Where a robot's mast comes out of its tower cover, rain and dust must stay out, yet the cover mustn't push on the mast. The mast ends in a fixed round flange, 130 mm across and 8 mm thick. Round it, a plastic ring in the cover has a 140 mm bore and is 10 mm thick; the flange's top stands 2 mm above the ring's. The cover shivers by a millimetre or two as the robot drives, and comes off upward for repair. Design what fills the gap, for 50 robots a year.

The gap is 5 mm wide all round, and what fills it must give way easily. Soft closed-cell foam does that and doesn't soak up water.

It is a plain ring, 139.9 mm outside and 125.9 mm inside. Its 7 mm width is squeezed to about 5 mm, so it stays in touch until the cover has shifted by some 2 mm. A ring only 5 mm wide would open at the first movement. The outside leaves 0.05 mm all round in the bore, where it is glued; it then lifts off with the cover and slides on the flange.

At 10 mm it is as thick as the plastic ring. The flange covers the upper 6 mm of that, which is where it seals. Laser cutting from sheet needs no tool.

The model, in FreeCAD:

```python
"""Neck seal."""

import FreeCAD as App
import Part
from FreeCAD import Vector

RIM_GAP = 0.1
RING_T, NECK_PLAY, NECK_SEAL_W = 10, 5, 7  # bonded rings in the tower's foot and neck; foam fills the play round the mast
MAST_FLANGE_D = 130

outside = MAST_FLANGE_D + 2 * NECK_PLAY - RIM_GAP

ring = Part.makeCylinder(outside / 2, RING_T)
bore = Part.makeCylinder(outside / 2 - NECK_SEAL_W, RING_T)

result = ring.cut(bore)
Part.show(result)
```
